- Job: the link between shoulder and elbow of a welding robot with 12 kg payload.
- Datum: the shoulder reducer's output face. The elbow axis is parallel, 640 mm away; its output faces the same way and lies 82 mm back toward the drives.
- Shoulder output: 150 mm across, six M12 on a 110 circle, 55 kN each. Elbow output: 114 across, six M8 on an 84 circle. Each has a 5 mm dowel.
- Load: 2100 N m at the shoulder in an emergency stop.
- End stops: two radial buffers, 34 mm across, stand round the shoulder at radii of 106 to 130 mm, 27 mm behind the datum. They are 275° apart across the sweep; the arm travels 241° between them and presses with 18.2 kN.
- Elbow stop: one more buffer, 34 mm across, stands on the elbow housing parallel to the elbow axis, 106 mm from it and 51 to 75 mm behind the datum. It meets the shank's edges 3° past each end of the elbow's 260° range.
- A harness climbs the outer side; two leads must pass inside and leave toward the elbow.
- Spatter and dust. 300 a year. Only the gantry mill travels over 800 mm.

The screws decide the material: 55 kN under an M12 head is 495 MPa, which ductile iron bears and cast aluminium doesn't. A cored sand casting gives a hollow shank in one piece.

At its slimmest the shank is about 54 x 107 mm with 7 mm walls. With its rounded corners that has about 44 cm³ of section modulus, so even the full 2100 N m gives only about 48 MPa. Two slots of 104 x 26 in the inner wall lie near the neutral axis. They carry the core in the mould, and the upper one lets the leads out; a 32 mm hole in the outer wall lets them in.

A lug meets the buffers. The 275° less 241° of travel leaves 17° a side, so its flanks flare by 17° and lie along the buffers. The shank stays solid under the lug, and its hollow starts 137 mm from the shoulder axis. The elbow's buffer meets the shank's edges about 72 mm short of the elbow axis, where the shank is solid again; its width there sets the elbow's stop angles. The elbow's range ends with the buffer 49° off the line between the axes on the front side and 51° on the rear side. It touches at 46° and 46.7°, so the front edge gives the 3°, but the rear edge is met only 4.3° past the range. That edge lies 60 mm from the line, and must stand out to 61.8 mm there.

The hubs, 200 and 160 mm across, have 3 mm deep pilots. Both are cut in one holding on the gantry mill, which keeps the axes parallel.

The part in build123d (millimetres):

```python
"""Lower arm. The origin lies on the shoulder axis (axis 2); x runs to the elbow axis (axis 3), y away from the drives, z to the arm's front.
The datum, the shoulder reducer's output face, is at y = 141."""

import math
from bisect import bisect
from functools import cache
from itertools import accumulate
from math import cos, radians, sin
from typing import NamedTuple
from build123d import *

ARM_LENGTH = 640  # axis 2 to axis 3
WRIST_X = 648  # along axis 4, from above axis 3 to the wrist centre
LEAD = 0.5  # lead-in chamfer
CLEAR = {3: 3.4, 4: 4.5, 5: 5.5, 6: 6.6, 8: 9, 10: 11, 12: 13.5}  # clearance holes
SINK = {3: 6.5, 4: 7.8, 5: 9.5, 6: 11, 8: 14.5, 10: 17.5, 12: 20}  # counterbores
DOWEL, DOWEL_LONG = 5, 16  # ISO 8734, clocks a link on its reducer's output
ZERO_HOLE = (3, 4)  # H7, and depth: a pair stands across each joint, and takes the two pins of a gauge at the axis's zero
FILLER = 10
FILLER_SEAT = 18
STOCK = 3  # machining stock on the castings
HEAD_RELIEF = (14, 6)  # drilled for the heads of the screws that hold a casting on the table


class Cycloid(NamedTuple):
    d: float
    flange: float  # its thickness
    spigot: float  # behind the flange
    body: float  # in front of it
    bolt_r: float
    bolts: int
    screw: int
    seat: float  # the flange's mounting face lies so far behind z = 0
    back: float  # so does the output's rear face, and the floors of its pockets lie as far in front
    face: float  # mounting face of the output
    output: float
    hub: float  # the output's diameter inside the housing
    bore: float  # through the middle
    link_r: float  # screws to the link: radius, degrees to each side of a pair's middle, thread, depth
    link_spread: float
    link_screw: int
    link_deep: float
    dowel_r: float
    module: float  # of the spur stage
    sun: int
    planet: int
    planet_w: float
    crank: float  # diameter of a planet's shaft
    pocket: float  # over each crank
    hollow: bool = False  # the planets lie behind the unit, round a hollow sun

    @property
    def front(self):
        return self.face - PILOT - 1


class Case(NamedTuple):
    """The ring that clamps a unit's flange, covers it, and carries the joint's stops."""
    unit: Cycloid
    d: float
    grip: float  # of ring and flange, under the screws' heads


RV_1 = Cycloid(234, 14, 200, 176, 110, 8, 8, 31, 34, 49, 150, 128, 36, 52, 10.5, 10, 21, 34, 1.25, 51, 30, 10, 15, 28, hollow=True)
RV_2 = Cycloid(197, 14, 160, 166, 92.5, 12, 6, 31, 34, 49, 150, 128, 36, 55, 11.5, 12, 21, 34, 1, 21, 60, 10, 15, 63)
RV_3 = Cycloid(159, 12, 126, 132, 74, 12, 5, 24, 27, 40, 114, 98, 28, 42, 11, 8, 15, 26.5, 1, 18, 42, 8, 12, 45)
CASE_1, CASE_2, CASE_3 = Case(RV_1, 240, 46), Case(RV_2, 204, 48), Case(RV_3, 168, 40)
CRANKS = 3
PILOT = 3  # depth of a unit's output in its link
REDUCER_1_Z, REDUCER_2_Y, REDUCER_3_Y = 287, 92, 19  # the planes between the discs
FOOT_T = 22
DECK_Z = REDUCER_1_Z - RV_1.face + PILOT
CONE = [(170, FOOT_T), (143, 130), (122, DECK_Z)]  # radius and height: root, waist, top
HUB_2 = (100, REDUCER_2_Y + RV_2.face - PILOT, 176)  # radius, inner and outer face
HUB_3 = (80, REDUCER_3_Y + RV_3.face - PILOT, 104)
SHANK = [(40, 142, 172, -88, 84, 4, 0), (105, 141, 180, -92, 64, 4, 0), (165, 128, 178, -86, 50, 4, 0), (240, 112, 166, -80, 40, 4, 0), (330, 99, 154, -74, 36, 4, 0),
         (420, 88, 142, -69, 38, 4, 0), (500, 76, 128, -63, 46, 4, 0), (560, 62, 112, -60, 58, 4, 0), (615, 60, 100, -62, 66, 4, 0)]
HUB_FALL = 0.03  # draft of the hubs' outer faces
ARM_WALL = 7
SLOTS, SLOT = [(215, -17, -5), (432, -12, 3)], (104, 26)  # middle and slant; length and width
ARM_HOLE = (385, -17, 32)  # the power leads of motors 3 and 4 enter the shank here
BUFFER = (34, 24)
ARM_LUG, LUG_FLARE = (108, 130, 108), 17  # the shoulder's buffers meet this lug on the arm: its ends and its top; each flank's angle
CLAMP_X = (290, 460)  # harness clamps on the outer face
BARREL_X = 281
COLLAR_R = 96
ROOT_X = 282
BOSS_5_R = 52
BOSS_5_Y = -34
WAVE_6_X = 85
RING_R = 66
FLANGE_D = 86
FLANGE_X = 116
TOOL_DEEP = 6
EAR = (35, -20, -33)  # radius and faces of the ear on unit 5
CUT = Mode.SUBTRACT
UP = (Align.CENTER, Align.CENTER, Align.MIN)


def along_x(y=0, z=0):
    """A plane whose normal is +x; its own x and y are y and z."""
    return Plane((0, y, z), x_dir=(0, 1, 0), z_dir=(1, 0, 0))


def along_y(x=0, z=0):
    """A plane whose normal is +y; its own x and y are x and -z."""
    return Plane((x, 0, z), x_dir=(1, 0, 0), z_dir=(0, 1, 0))


def polar(r, angle):
    return r * cos(radians(angle)), r * sin(radians(angle))


def spin(profile, on=Plane.XY, mode=Mode.ADD):
    """Revolves (radius, height) corners about the plane's normal; a third number rounds that corner."""
    with BuildSketch(mode=Mode.PRIVATE) as half:
        Polygon(*[p[:2] for p in profile], align=None)
        for r, h, radius in (p for p in profile if len(p) > 2):
            fillet(half.vertices().sort_by_distance((r, h, 0))[0], radius)
    upright = Plane(on.origin, x_dir=on.x_dir, z_dir=-on.y_dir)
    return revolve(upright * half.face(), Axis(on.origin, on.z_dir), mode=mode)


def rounds(d, start, end, on=Plane.XY, at=((0, 0),), mode=Mode.ADD):
    """Cylinders between two heights above a plane."""
    with Locations(on.offset(min(start, end))), Locations(*at):
        Cylinder(d / 2, abs(end - start), align=UP, mode=mode)


def holes(d, start, end, on=Plane.XY, at=((0, 0),)):
    rounds(d, start, end, on, at, CUT)


def seat(d, mouth, floor, on=Plane.XY, over=0):
    """A bore with a lead-in at its mouth; over clears what stands above the mouth."""
    way = math.copysign(1, floor - mouth)
    rim = [(d / 2 + LEAD, mouth - way * over)] if over else []
    spin([(0, mouth - way * over), *rim, (d / 2 + LEAD, mouth), (d / 2, mouth + way * LEAD), (d / 2, floor), (0, floor)], on, CUT)


def prism(sketch, start, end, on=Plane.XY, mode=Mode.ADD, taper=0):
    """Extrudes a sketch between two heights above a plane."""
    return extrude([on.offset(start) * f for f in sketch.faces()], abs(end - start), dir=on.z_dir * math.copysign(1, end - start), taper=taper, mode=mode)


def slots(length, width, at, angle=0):
    with BuildSketch(mode=Mode.PRIVATE) as s:
        with Locations(*at):
            SlotOverall(length, width, rotation=angle)
    return s.sketch


def outline(corners):
    """A polygon; a third number rounds that corner."""
    with BuildSketch(mode=Mode.PRIVATE) as s:
        Polygon(*[p[:2] for p in corners], align=None)
        for x, y, radius in (p for p in corners if len(p) > 2):
            fillet(s.vertices().sort_by_distance((x, y, 0))[0], radius)
    return s.sketch


def section(x, y0, y1, z0, z1, n, mid, slope):
    """A superelliptic outline across x, widest at height mid, leaning in from there by the draft."""
    y, half, edges = (y0 + y1) / 2, (y1 - y0) / 2, []
    for high in (z1 - mid, z0 - mid):
        lean = min(slope * abs(high), 0.6 * half)
        turns = [k * math.pi / 400 for k in range(401)]
        rise = [abs(sin(t)) ** (2 / n) if 0 < k < 400 else 0 for k, t in enumerate(turns)]
        fine = [Vector(x, y + (half - lean * r) * math.copysign(abs(cos(t)) ** (2 / n), cos(t)), mid + high * r) for t, r in zip(turns, rise)]
        run = [0, *accumulate((b - a).length for a, b in zip(fine, fine[1:]))]
        spots = [(bisect(run, s := run[-1] * k / 12) - 1, s) for k in range(1, 12)]
        points = [fine[0], *(fine[i] + (fine[i + 1] - fine[i]) * ((s - run[i]) / (run[i + 1] - run[i])) for i, s in spots), fine[-1]]
        ways = [Vector(0, -lean, way * high).normalized() * (run[-1] / 12) for way in (1, -1)]
        edges.append(Edge.make_spline(points, ways, parameters=list(range(13)), scale=False))
    return Wire(edges)


def row_at(rows, x):
    """The row at x, on curves through the given rows that never overshoot them."""
    rates = [[(v - u) / (b[0] - a[0]) for u, v in zip(a, b)] for a, b in zip(rows, rows[1:])]
    slopes = [rates[0], *([2 * p * q / (p + q) if p * q > 0 else 0 for p, q in zip(a, b)] for a, b in zip(rates, rates[1:])), rates[-1]]
    k = min(max(bisect([r[0] for r in rows], x) - 1, 0), len(rows) - 2)
    h = rows[k + 1][0] - rows[k][0]
    t = (x - rows[k][0]) / h
    return [(1 + 2 * t) * (1 - t) ** 2 * a + t * (1 - t) ** 2 * h * p + t * t * (3 - 2 * t) * b + t * t * (t - 1) * h * q for a, b, p, q in zip(rows[k], rows[k + 1], slopes[k], slopes[k + 1])]


def body(rows, wall=0, span=None, on=Plane.XY, count=14):
    """A smooth solid along x through rows (x, y0, y1, z0, z1, fullness, widest line); with wall, the room inside it."""
    start, end = span or (rows[0][0], rows[-1][0])
    even = [row_at(rows, start + (end - start) * k / (count - 1)) for k in range(count)]
    return Solid.make_loft([on * section(x, y0 + wall, y1 - wall, z0 + wall, z1 - wall, n, mid, math.tan(radians(1.5))) for x, y0, y1, z0, z1, n, mid in even])


def link_screws(r):
    """Where a link is screwed to a unit's output: a pair of screws between each two cranks."""
    return [polar(r.link_r, 60 + 120 * k + side * r.link_spread) for k in range(CRANKS) for side in (-1, 1)]


def dowel(r):
    return [polar(r.dowel_r, 60)]


def fillers(r):
    """Grease that is pumped in behind the motor passes bearings, discs and pins, and leaves a link's hub over a planet; the middle plug stays shut, and shows the level."""
    return [(0, 0), polar(r.link_r, 120)]


def radial(on, r, height, angle):
    """A plane on a cylinder about the normal of another, looking outward."""
    out = on.x_dir * cos(radians(angle)) + on.y_dir * sin(radians(angle))
    return Plane(on.origin + on.z_dir * height + out * r, x_dir=on.z_dir, z_dir=out)


def head_relief(on):
    r, deep = HEAD_RELIEF[0] / 2, HEAD_RELIEF[1]
    spin([(0, 0), (r, 0), (r, deep), (0, deep + r / math.tan(radians(59)))], on, CUT)


def zero_holes(name):
    for at in ZERO_HOLES[name]:
        holes(ZERO_HOLE[0], 2, -ZERO_HOLE[1], at)


ZERO_HOLES = {
    "Base": [radial(Plane.XY, CONE[-1][0] + 1, DECK_Z - 8, 90)], "Case 1": [radial(Plane.XY, CASE_1.d / 2, RV_1.face - 12, -90)],
    "Case 2": [radial(Plane.XY, CASE_2.d / 2, RV_2.face - 12, -15)], "Case 3": [radial(Plane.XY, CASE_3.d / 2, RV_3.face - 12, 195)],
    "Lower arm": [radial(along_y(), HUB_2[0], HUB_2[1] + 8, 75), radial(along_y(ARM_LENGTH), HUB_3[0], HUB_3[1] + 8, 105)],
    "Elbow housing": [radial(along_x(), COLLAR_R, BARREL_X - 8, 225)],
    "Forearm": [radial(along_x(), COLLAR_R - 1, ROOT_X + 5, 225), radial(along_y(WRIST_X), BOSS_5_R, BOSS_5_Y - 3.5, -90)],
    "Wrist housing": [radial(along_y(), EAR[0], (EAR[1] + EAR[2]) / 2 + 1, -90), radial(along_x(), RING_R, WAVE_6_X - 8, 105)],
    "Tool flange": [radial(Plane.XY, FLANGE_D / 2, FLANGE_X - TOOL_DEEP - 3, 105)],
}
HUBS = ((0, HUB_2, RV_2), (ARM_LENGTH, HUB_3, RV_3))


def slot_plane(x, z, slant):
    return Plane((x, 0, z), x_dir=(cos(radians(slant)), 0, sin(radians(slant))), z_dir=(0, 1, 0))


@cache
def arm_hole_plane():
    """On the outer face of the shank, and square to it."""
    x, z, _ = ARM_HOLE
    point, normal = body(SHANK).find_intersection_points(Axis((x, 0, z), (0, 1, 0)))[-1]
    return Plane(point, x_dir=(normal.Y, -normal.X, 0), z_dir=normal)


@cache
def arm_outside():
    with BuildPart() as p:
        add(body(SHANK))
        for x, (r, inner, outer), _ in HUBS:
            with BuildPart():  # the outer face falls away from the parting line
                spin([(0, inner - STOCK), (r, inner - STOCK), (r, outer, 10), (0, outer)], along_y(x))
                prism(outline([(0, -2 * r), (outer - 0.5 - HUB_FALL * 2 * r, -2 * r), (outer - 0.5, 0), (outer - 0.5 - HUB_FALL * 2 * r, 2 * r), (0, 2 * r)]), x - 2 * r, x + 2 * r, along_x(), Mode.INTERSECT)
        near, far, top = ARM_LUG
        flank_at = [(x, (x * sin(radians(LUG_FLARE)) - BUFFER[0] / 2) / cos(radians(LUG_FLARE))) for x in (near, far)]
        prism(outline([(near - 0.5, 0), (flank_at[0][0], -flank_at[0][1], 3), (far, -flank_at[1][1], 3), (far + 0.5, 0), (*flank_at[1], 3), (*flank_at[0], 3)]), top, HUB_2[1] + 10, along_y())
        for x in CLAMP_X:
            back = row_at(SHANK, x)[2]
            spin([(0, back - 6), (20, back - 6), (12, back + 8), (0, back + 9)], along_y(x))
    return p.part


@cache
def arm_room():
    """The hollow of the shank with its two slots, which carry the core. The shank is solid under the stop lug."""
    with BuildPart() as p:
        add(body(SHANK, ARM_WALL, (ARM_LUG[1] + ARM_WALL, ARM_LENGTH - HUB_3[0] - 4)))
        for (x, z, slant), stock in zip(SLOTS, (0, 2)):
            _, inner, outer, *_ = row_at(SHANK, x)
            prism(slots(SLOT[0] - 2 * stock, SLOT[1] - 2 * stock, [(0, 0)]), inner - 45, (inner + outer) / 2, slot_plane(x, z, slant))
        rounds(ARM_HOLE[2], -2 * ARM_WALL, 25, arm_hole_plane())
    return p.part


def insert_seat():
    """The milled upper slot, and the heights between which it is cut."""
    inner = round(row_at(SHANK, SLOTS[1][0])[1])
    return slots(*SLOT, [(0, 0)]), inner - 10, inner + 2 * ARM_WALL + 3, slot_plane(*SLOTS[1])


def clamp_seat(x):
    return round(row_at(SHANK, x)[2]) + 6


with BuildPart() as p:
    add(arm_outside())
    add(arm_room(), mode=CUT)
    prism(*insert_seat(), CUT)
    for x, (r, inner, outer), size in HUBS:
        hub = along_y(x)
        holes(2 * r + 6, inner - 10, inner, hub)
        seat(size.output, inner, inner + PILOT, hub)
        holes(CLEAR[size.link_screw], inner, outer, hub, link_screws(size))
        holes(SINK[size.link_screw], inner + PILOT + 20, outer + 10, hub, link_screws(size))
        holes(DOWEL, inner, inner + PILOT + DOWEL_LONG / 2 + 2, hub, dowel(size))
        for u, v in fillers(size):
            head_relief(along_y(x + u, -v).offset(inner + PILOT))
        holes(FILLER, inner, outer, hub, fillers(size))
        holes(FILLER_SEAT, outer - 4, outer, hub, fillers(size))
    for x in CLAMP_X:
        holes(40, clamp_seat(x), clamp_seat(x) + 5, along_y(x))
        holes(6, clamp_seat(x), clamp_seat(x) - 20, along_y(x))
    zero_holes("Lower arm")

result = p.part
```
